Two vertical lead screws hang free at their upper ends, and an upright column stands behind them. One piece on top of the column must steady both screws and stop a lift that overruns.

Measure from the column's top, at the middle of its front edge; forward is toward the screws.

- Column: 100 mm wide, 12 mm thick, with M4 threads 6 mm behind its front edge at x = -30, 0 and 30 mm.
- Screws: 8 mm in diameter, 28 mm forward at x = ±26 mm, ending 5 mm above the column's top. Each runs in a 688 bearing, 8 x 16 x 5 mm, and must be free to grow lengthwise.
- Rubber buffer below: M4 stud, 32 mm forward at x = 0. A lift can push up on it with 105 N.
- A cover lies 7 mm above the column's top; its lip hangs down 46.8 mm forward.
- The bearings must not be able to fall out.
- 500 a year.

With 7 mm of height in all, a flat plate is the only sensible form: 84 x 54 x 6 mm of 6061, milled so that both bearing seats are bored in one setting.

The seats are 15.99 mm across and 5 mm deep, entered from above. Below them a 13 mm hole leaves a 1 mm lip under each outer ring. The cover is 1 mm above the plate, so a bearing stays in place even if its light press comes loose. The screw's end slides in the inner ring, which lets it grow.

The plate reaches 42 mm forward, which leaves 6 mm of metal in front of the seats and 4.8 mm to the cover's lip. A lift on the buffer bends it with 105 N x 38 mm = 4.0 N m at the line of its screws. Between their countersinks 57 mm of width is left, 6 mm thick, so that is about 12 MPa. Three countersunk M4 screws keep the top flat under the cover.

CAD program (build123d, mm):

```python
"""Crown plate. The lead screws' bearings go in from above and lie on a lip; the cover lies over them.
The middle of the column's front edge, at its top, is at (0, 312, 369) here; forward is -Y and up is +Z."""

from build123d import *

COLUMN_Y = 312
COLUMN_T = 12
COLUMN_TOP = 369
CROWN_SCREWS = (-30, 0, 30)
CROWN_T = 6
CROWN_HALF = 42
CROWN_Y = 270
SCREW_X = 26
SCREW_Y = 284
BUFFER_Y = 280
SMALL_BEARING = (8, 16, 5, 10.6)  # 688
SEAT_PRESS = 0.01  # how tight the outer rings sit in aluminium
CLEAR = {2.5: 2.9, 3: 3.4, 4: 4.5, 5: 5.5, 6: 6.6}
HIGH = (Align.CENTER, Align.CENTER, Align.MAX)
UP = Rot(0, 0, 0)


def on(points, z, way=UP):
    return [Pos(x, y, z) * way for x, y in points]


def level(z):
    return Plane.XY.offset(z)


def drill(places, d, depth):
    with Locations(*places):
        Cylinder(d / 2, depth, align=HIGH, mode=Mode.SUBTRACT)


def countersink(places, m, depth):
    """For ISO 10642 screws."""
    with Locations(*places):
        CounterSinkHole(CLEAR[m] / 2, 1.12 * m, depth, 90)


COLUMN_MID = COLUMN_Y + COLUMN_T / 2
LEAD_SCREWS = {"head": (-SCREW_X, SCREW_Y), "holder": (SCREW_X, SCREW_Y)}
CROWN_AT = [(x, COLUMN_MID) for x in CROWN_SCREWS]
SMALL_SEAT = SMALL_BEARING[1] - SEAT_PRESS

top = COLUMN_TOP + CROWN_T
with BuildPart() as crown:
    with BuildSketch(level(COLUMN_TOP)):
        with Locations((0, CROWN_Y)):
            RectangleRounded(2 * CROWN_HALF, COLUMN_Y + COLUMN_T - CROWN_Y, 4, align=(Align.CENTER, Align.MIN))
    extrude(amount=CROWN_T)
    drill(on(LEAD_SCREWS.values(), top), SMALL_SEAT, SMALL_BEARING[2])
    drill(on(LEAD_SCREWS.values(), top), 13, CROWN_T)
    drill([Pos(0, BUFFER_Y, top)], 4, CROWN_T)
    countersink(on(CROWN_AT, top), 4, CROWN_T)

result = crown.part
```
